A 5.8 GHz radio modem, 70 × 52 × 18 mm and 75 g, needs a housing on top of a small petrol helicopter, against dust and knocks, with room for its plugs and the bends of their leads. The housing stands on a 2 mm shelf with four 3.4 mm holes; from a datum on the aircraft's centre line, they lie 18 mm to each side, at 21 mm forward and 41 mm aft. Leads up to 5 mm thick arrive from the front, the left and the right, the antenna is outside, a flat lid will follow the outline chosen here, and landings reach three times the weight; 20 a year.

With the antenna outside, the box needs no special radio window, only an odd mix of feet, posts and holes. Printed PA12 gives all of these in one piece without a tool, which suits 20 a year.

The inside is 86 × 102 mm and 28 mm deep. Beside the 52 mm side of the modem that leaves 35 mm in front and 15 mm behind for plugs and lead bends, and 10 mm above it. Walls and floor are 2 mm, enough for a 75 g unit stuck down with foam tape.

Four round feet, 9 mm across and 6 mm tall, stand over the shelf's holes, with 3.4 mm holes through them for screws from inside. Square posts in the corners take tapping screws for the lid and stiffen the walls. Three 6.5 mm holes, one each in the front, left and right walls, pass the leads. The left one lies 35 mm forward of the datum; there it opens 19 mm in front of the modem, and the lead can turn in a wide bend. Further aft it would face the side of the modem, which stands only (86 - 70) / 2 = 8 mm from the wall, so a 5 mm lead would have to turn almost on the spot, and a plug would have no room.

CAD program (build123d, mm):

```python
"""Radio box. x: to the aircraft's left, y: aft, both from the brief's datum; z: up from the floor's underside.
RADIO_Y and RADIO_FEET count y from the rotor mast, 147 mm aft of that datum."""

from build123d import *

X, Y, Z = Vector(1, 0, 0), Vector(0, 1, 0), Vector(0, 0, 1)
SIDES = (1, -1)
CLEAR = {2: 2.2, 2.5: 2.9, 3: 3.4, 4: 4.5, 5: 5.5}  # clearance holes
PILOT = 2.3  # for 2.9 tapping screws
RADIO_Y = -147
RADIO = (90, 106, 30)
RADIO_FOOT = 6
RADIO_FEET = [(s * 18, y) for s in SIDES for y in (-168, -106)]
RADIO_SCREWS = [(s * 39.5, t * 47.5) for s in SIDES for t in SIDES]
UP = (Align.CENTER, Align.CENTER, Align.MIN)


def at(point, z=Z, x=None):
    """A place whose z axis points along z."""
    z = Vector(z).normalized()
    x = Vector(x) if x is not None else (Y if abs(z.X) > 0.9 else X)
    return Location(Plane(point, x_dir=x - z * x.dot(z), z_dir=z))


def cut(section, places):
    tool = Solid.revolve(Face(Wire.make_polygon([(r, 0, z) for r, z in section])), 360, Axis.Z)
    with Locations(*places):
        add(tool, mode=Mode.SUBTRACT)


def drilled(d, depth, *places):
    cut([(0, 0), (d / 2, 0), (d / 2, -depth), (0, -depth)], places)


def boss(d, length, *places, mode=Mode.ADD):
    with Locations(*places):
        Cylinder(d / 2, length, align=UP, mode=mode)


with BuildPart() as box:
    with BuildSketch():
        RectangleRounded(*RADIO[:2], 4)
    extrude(amount=RADIO[2])
    with BuildSketch(Plane.XY.offset(2)):
        RectangleRounded(RADIO[0] - 4, RADIO[1] - 4, 2)
        with Locations(*RADIO_SCREWS):
            RectangleRounded(9, 9, 2, mode=Mode.SUBTRACT)
    extrude(amount=RADIO[2], mode=Mode.SUBTRACT)
    boss(9, RADIO_FOOT, *[(x, y - RADIO_Y, -RADIO_FOOT) for x, y in RADIO_FEET])
    drilled(CLEAR[3], RADIO_FOOT + 2, *[(x, y - RADIO_Y, 2) for x, y in RADIO_FEET])
    drilled(PILOT, 10, *[(x, y, RADIO[2]) for x, y in RADIO_SCREWS])
    drilled(6.5, 2, at((20, -RADIO[1] / 2, 14), -Y), at((RADIO[0] / 2, -35, 18), X), at((-RADIO[0] / 2, -25, 20), -X))  # cable ways, all in front of the modem

result = box.part
```
